A survey drone stands on two legs and, at the tail, on a ventral fin that also steadies it in flight. Design the fin. Sizes are in mm; y runs aft and z up from a datum on the ground, in the centre plane.

- It beds on the tail's belly, which rises from about z 165 at y 520 to z 189 at y 711.
- The belly has upright holes for 5 mm dowels at y 585 and 680, which take 5 mm of each 16 mm dowel.
- At y 622 it has a socket 8.2 wide, 37.2 long and 12.6 deep, backed by a bulkhead.
- A rubber foot 46 x 8 x 3 goes under the fin, centred at y 714, with its sole on the ground.
- A propeller turns behind; stay ahead of y 750.
- Landing load: 25 N sideways at the foot.
- Outdoors, dry, in sun.
- 200 a year.

The sideways load decides this part: 25 N at the ground makes 25 × 181 = 4,500 N mm at the belly. Dowels on the centre line cannot resist that, so they only place the fin. A tongue 8 x 36 x 12 mm fills the socket and takes the moment, with 4,500 / 384 = 12 MPa at its root. It grows from a solid head 10 mm deep, which passes the load into the walls.

Sintered PA12 makes tongue, head and hollow blade in one piece with no tool. The walls are 1.2 mm, and a web of the same thickness at half chord ties them together against buckling. The blade tapers from 16 mm thick at the top to 7.5 mm at the foot, and is solid below z 31, where it is thin and meets the ground. The hollow is open at the top, so the powder comes out before the fin is bonded on. The dowel holes run 11 mm deep in solid blocks.

The part in CadQuery (millimetres):

```python
"""Fin. Hollow; it beds on the tail cone, where two dowels place it. Its tongue is bonded into the cone's bulkhead and takes a sideways landing."""

import math
import cadquery as cq

GLUE = 0.1
PRINT_WALL = 1.2  # sintered nylon mouldings
NOSE_Y, TAIL_END_Y = -408, 738
FUSELAGE = [(NOSE_Y, 0, 136, 136), (-390, 40, 109, 162), (-340, 65, 95, 194), (-240, 81, 83, 227), (-100, 86, 77, 246), (40, 85, 78, 249),
            (170, 77, 89, 239), (300, 62, 116, 230), (450, 44, 151, 224), (600, 27, 178, 223), (TAIL_END_Y, 20, 190, 230)]
FULLNESS, ROUND_FROM_Y = 2.4, 600  # the section is a superellipse that turns into a circle at the tail
SHELL_Y = (-362, 505)
FIN = [(196, 520, 711, 16), (31, 655, 732, 9), (15, 672, 734, 8), (3, 692, 736, 7)]  # ventral fin: z, leading edge, trailing edge, thickness
FIN_DOWEL, FIN_DOWEL_DEPTH, FIN_DOWELS_Y = (5, 16), 11, (585, 680)
FIN_TONGUE, FIN_SOCKET_WALL, FIN_HEAD = (8, 36, 12), 3, 10  # the fin is the third leg: its tongue (thickness, length, height), how far the solid head reaches past each end of it, the head's depth under it
FIN_WEB = 0.5  # a web joins both walls at this share of the chord
TAIL_JOINER = (622, 0, 8, 6, 9, 131)


def curve(points, periodic=False):
    return cq.Edge.makeSpline([cq.Vector(*p) for p in points], periodic=periodic, parameters=list(range(len(points) + periodic)))


def closed(points):
    return cq.Wire.assembleEdges([curve(points), cq.Edge.makeLine(cq.Vector(*points[-1]), cq.Vector(*points[0]))])


fuselage_lines = cq.Edge.makeSpline([cq.Vector(*row[1:]) for row in FUSELAGE], parameters=[math.sqrt(row[0] - NOSE_Y) for row in FUSELAGE])


def fuselage_at(y, inset=0.0):
    """Half width, middle, half height and fullness of the section at y, `inset` under the paint."""
    at = lambda v: fuselage_lines.positionAt(math.sqrt(v - NOSE_Y), mode="parameter").toTuple()
    half, low, high = [v + way * inset * math.hypot(1, (b - a) / 0.1) for v, a, b, way in zip(at(y), at(y - 0.05), at(y + 0.05), (-1, 1, -1))]
    t = min(max((y - ROUND_FROM_Y) / (TAIL_END_Y - ROUND_FROM_Y), 0), 1)
    return half, (low + high) / 2, (high - low) / 2, FULLNESS - (FULLNESS - 2) * t * t * (3 - 2 * t)


def fuselage_heights(x, y):
    half, mid, tall, n = fuselage_at(y)
    rise = tall * (1 - (abs(x) / half) ** n) ** (1 / n)
    return mid - rise, mid + rise


def oval(half, mid, tall, n, count=32):
    ways = [(math.sin(2 * math.pi * k / count), -math.cos(2 * math.pi * k / count)) for k in range(count)]
    return [(half * a * (r := (abs(a) ** n + abs(b) ** n) ** (-1 / n)), mid + tall * b * r) for a, b in ways]


def fuselage_points(y, inset=0.0):
    return [(x, y, z) for x, z in oval(*fuselage_at(y, inset))]


def fuselage_stations(y0, y1, count):
    a, b = math.sqrt(y0 - NOSE_Y), math.sqrt(y1 - NOSE_Y)
    return [NOSE_Y + (a + (b - a) * k / (count - 1)) ** 2 for k in range(count)]


def fuselage_body(y0, y1, inset=0.0, count=12):
    sections = [cq.Wire.assembleEdges([curve(fuselage_points(y, inset), periodic=True)]) for y in fuselage_stations(y0, y1, count)]
    return cq.Workplane(obj=cq.Solid.makeLoft(sections))


def foil_point(share, side, chord, foil, inset=0.0):
    """A point of a NACA four-digit section as (distance behind the nose, height); side 1 is the upper face."""
    thick, camber, edge = foil

    def at(s):
        half = 5 * thick * (0.2969 * s ** 0.5 - 0.126 * s - 0.3516 * s ** 2 + 0.2843 * s ** 3 - 0.1036 * s ** 4)
        line = camber * (1 - ((s - 0.4) / (0.4 if s < 0.4 else 0.6)) ** 2)
        return s * chord, chord * line + side * (chord * half + edge * s)

    (y, z), (y2, z2) = at(share), at(share + 1e-7)
    step = math.hypot(y2 - y, z2 - z)
    return y + inset * side * (z2 - z) / step, z - inset * side * (y2 - y) / step


def foil_points(chord, foil, inset=0.0, end=1.0, count=14):
    """From the upper trailing edge round the nose to the lower one."""
    return [foil_point(end * (1 - math.cos(math.pi / 2 * k / count)), 1 if k >= 0 else -1, chord, foil, inset) for k in range(count, -count - 1, -1)]


def fin_body(rows, inset=0.0, end=1.0):
    section = lambda z, front, back, thick: closed([(x, front + y, z) for y, x in foil_points(back - front, (thick / (back - front), 0, 0.8), inset, end)])
    return cq.Workplane(obj=cq.Solid.makeLoft([section(*row) for row in rows], True))


FIN_DOWELS = [(0, y, round(fuselage_heights(0, y)[0]) - FIN_DOWEL_DEPTH) for y in FIN_DOWELS_Y]
FIN_ROOT = (0, TAIL_JOINER[0], round(fuselage_heights(0, TAIL_JOINER[0])[0]))


def fin_tongue(beside=0.0, beyond=0.0):
    """The fin's tongue, grown `beside` at its flanks and `beyond` at its ends and top."""
    thick, length, height = FIN_TONGUE
    return (
        cq.Workplane("XY", origin=FIN_ROOT)
        .workplane(offset=-FIN_HEAD)
        .rect(thick + 2 * beside, length + 2 * beyond)
        .extrude(FIN_HEAD + height + beyond)
    )


room = fin_body([(FIN[0][0] - 1, FIN[0][1] + 2, *FIN[0][2:]), (FIN[1][0], FIN[1][1] + 2, *FIN[1][2:])], PRINT_WALL, 0.82)
for x, y, z in FIN_DOWELS:
    room = room.cut(cq.Workplane("XY", origin=(x, y, z - 2)).rect(20, 2 * FIN_DOWEL[0]).extrude(42))
room = room.cut(fin_tongue(FIN[0][3] / 2, FIN_SOCKET_WALL))

(y0, z0), (y1, z1) = [(front + FIN_WEB * (back - front), z - 1) for z, front, back, _ in FIN[:2]]
web = (
    cq.Workplane(cq.Plane(origin=(0, (y0 + y1) / 2, (z0 + z1) / 2), xDir=(0, y1 - y0, z1 - z0), normal=(1, 0, 0)))
    .rect(math.hypot(y1 - y0, z1 - z0), PRINT_WALL)
    .extrude(FIN[0][3], both=True)
)
room = room.cut(web)

tongue = fin_tongue().faces(">Z").edges().chamfer(1)

fin = (
    fin_body(FIN)
    .cut(room)
    .cut(fuselage_body(SHELL_Y[1], TAIL_END_Y - 1, -GLUE))
    .union(tongue)
)
for dowel in FIN_DOWELS:
    fin = fin.cut(cq.Workplane("XY", origin=dowel).circle((FIN_DOWEL[0] + GLUE) / 2).extrude(FIN_DOWEL[1]))

result = fin
```
